In a floating bumper, three springs centre a sliding plate. Each spring lies between two of these seats, one above the plate and one below, facing each other. The same piece must serve in both places: 360 a year.

Datum: the spring's middle, x along its axis.
- Spring: 11 mm outside, 32 long as fitted, 11.7 N at rest, 17.5 N at full travel.
- Plate: 3 mm thick, centred on the spring's axis; it slides along x by up to 8 mm. It has slots 10.9 wide at x ±32.
- M4 screws at x ±32 clamp the pair together; the plate must stay free.
- The plate's slot ends strike the seats at full travel: 250 N over two places.
- A switch roller, 4.8 across, travels with the plate. It rests at x 6 or -6, 12.8 beside the axis, on a lever whose hinge, also on the plate, is then at x 21.2 or -21.2, 18.8 beside the axis. Outward movement of 2 mm must push it out by at least 1.2, and further movement must keep it pressed.
- Room: 84 x 26.

The plate rubs on this piece without grease, so it is acetal. At 360 a year a mould doesn't pay. Pegs, pocket and cam are milled in one set-up from above, and the back is then faced.

Two 10 mm pegs stand 1.65 mm high. In a pair they meet tip to tip, so the screws clamp peg on peg and leave 3.3 mm for the 3 mm plate. The pegs are also the end stops: 125 N on 10 x 3 mm is 4 N/mm².

The pocket is 32 mm long and 4 mm deep in the 6 mm body, which leaves a 2 mm floor. It is 15.4 mm wide because the cutter leaves 2.2 mm corner radii; between them the end wall is flat for the full 11 mm of the spring.

A notch 1.6 mm deep in one edge is the cam. Its 45 degree ramps lift the roller 1.2 mm after 2 mm of movement, and the straight edge beyond holds it. Straight out, the lift would be 1.4 mm, but the lever swings the roller 0.4 mm back from the ramp as it rises. That just meets the 1.2 mm, with nothing to spare. The notch is symmetrical, so one piece fits all six places.

CAD program (FreeCAD, mm):

```python
"""Spring seat. The lower one of a pair; its pegs end at z = 0, on the spring's axis."""

import FreeCAD as App
import Part
from FreeCAD import Vector

SLIDE_T = 3
SLIDE_PLAY = 0.3
SPRING_D = 11
SPRING_L = 32
SEAT_L, SEAT_W, SEAT_T, SEAT_CORNER_R, POCKET_W, POCKET_R = 78, 24, 6, 3, 15.4, 2.2
PEG_D, PEG_X, PEG_H = 10, 32, (SLIDE_T + SLIDE_PLAY) / 2  # the pegs meet in slots of the slide, and end its travel
CAM_FLOOR = 7.3
CAM_RISE = 1.6


def both(*points):
    """Each point, and its mirror image on the left."""
    return [(side * p[0], *p[1:]) for p in points for side in (-1, 1)]


CLEAR = {3: 3.4, 4: 4.5, 8: 9}
PEGS = both((PEG_X, 0))
POCKET_DEPTH = (SPRING_D + SLIDE_PLAY) / 2  # below the pegs' tops
BOTTOM = -PEG_H - SEAT_T


def upright_edges(shape):
    return [e for e in shape.Edges if e.BoundBox.XLength < 0.01 and e.BoundBox.YLength < 0.01]


def rounded_box(length, width, height, radius, z):
    """A box centred on the z axis, with its base at z and its upright edges rounded."""
    box = Part.makeBox(length, width, height, Vector(-length / 2, -width / 2, z))
    return box.makeFillet(radius, upright_edges(box))


def cam_notch():
    edge, floor = SEAT_W / 2, SEAT_W / 2 - CAM_RISE
    points = [
        Vector(-CAM_FLOOR - CAM_RISE, edge, BOTTOM),
        Vector(-CAM_FLOOR, floor, BOTTOM),
        Vector(CAM_FLOOR, floor, BOTTOM),
        Vector(CAM_FLOOR + CAM_RISE, edge, BOTTOM),
    ]
    notch = Part.Face(Part.makePolygon(points + points[:1])).extrude(Vector(0, 0, SEAT_T))
    corners = [e for e in upright_edges(notch) if abs(e.CenterOfMass.y - floor) < 0.01]
    return notch.makeFillet(POCKET_R, corners)


seat = rounded_box(SEAT_L, SEAT_W, SEAT_T, SEAT_CORNER_R, BOTTOM).cut(cam_notch())
for x, y in PEGS:
    seat = seat.fuse(Part.makeCylinder(PEG_D / 2, PEG_H, Vector(x, y, -PEG_H)))
for x, y in PEGS:
    seat = seat.cut(Part.makeCylinder(CLEAR[4] / 2, PEG_H + SEAT_T + 2, Vector(x, y, BOTTOM - 1)))
seat = seat.cut(rounded_box(SPRING_L, POCKET_W, POCKET_DEPTH, POCKET_R, -POCKET_DEPTH))

result = seat.removeSplitter()
Part.show(result)
```
